- A sprung wheel carrier on an indoor robot slides up and down on two of these rods, 29 mm in all, many times on every trip.
- Datum: the rod's lower end.
- Below, it stands in a recess 2 mm deep and 12.1 mm wide. Above, it enters a block's recess of the same width, 10 mm deep, whose floor is 195 mm from the datum.
- Both recesses have a 6.6 mm hole on the axis, through which the rod must be clamped endwise.
- The carrier runs on sealed linear ball bushings for a 12 mm shaft.
- At peak wheel torque the bushings press with 273 N at 38 mm and 201 N the other way at 73 mm.
- With the whole laden robot on one wheel, which stands beside the rods, they press crosswise with 440 N at 50 mm and 440 N back at 85 mm.
- Needed: 6,000 a year.

Ball bushings run on the rod itself, so it must be hard and ground. I buy 12 mm linear shaft, whose skin is already both, and only work its ends. It is faced to 195 mm, the distance between the recess floors, and gets 0.5 mm chamfers to enter the bushings and recesses.

Both ends are drilled and tapped M6 on the axis, 22 mm deep, for screws through the 6.6 mm holes. This works because only the skin is hardened; the core still takes a tap.

Bending is mild. The crosswise pair is the worst: each end holds 440 x 35 / 195 = 79 N, and 110 mm below the upper end that makes 8.7 N m. On 170 mm³ that is 51 MPa. The diameter therefore follows the bushing, not the strength.

The model, in OpenSCAD:

```openscad
// Guide rod. A length of hardened and ground linear shaft.

$fn = 96;
eps = 0.01;

PLATE_Z = 55;
PLATE_T = 3;
FLOOR = PLATE_Z + PLATE_T;
TOP_Z = 259;
ROD_D = 12;
ROD_THREAD = 22;
FOOT_FLOOR = 1;
ROD_Z = FLOOR + FOOT_FLOOR;
SPRING_BLOCK = [30, 126, 15];
ROD_SEAT = 10;
BLOCK_Z = TOP_Z - SPRING_BLOCK[2];
ROD_L = BLOCK_Z + ROD_SEAT - ROD_Z;
EDGE = 0.5;

module disc(d, z0, z1) {
    translate([0, 0, z0])
        cylinder(d = d, h = z1 - z0);
}

// A body of revolution about z through corners [r, z]
module turned(corners) {
    rotate_extrude()
        polygon(corners);
}

r = ROD_D / 2;

difference() {
    turned([[0, 0], [r - EDGE, 0], [r, EDGE], [r, ROD_L - EDGE], [r - EDGE, ROD_L], [0, ROD_L]]);
    disc(6, -eps, ROD_THREAD);
    disc(6, ROD_L - ROD_THREAD, ROD_L + eps);
}
```
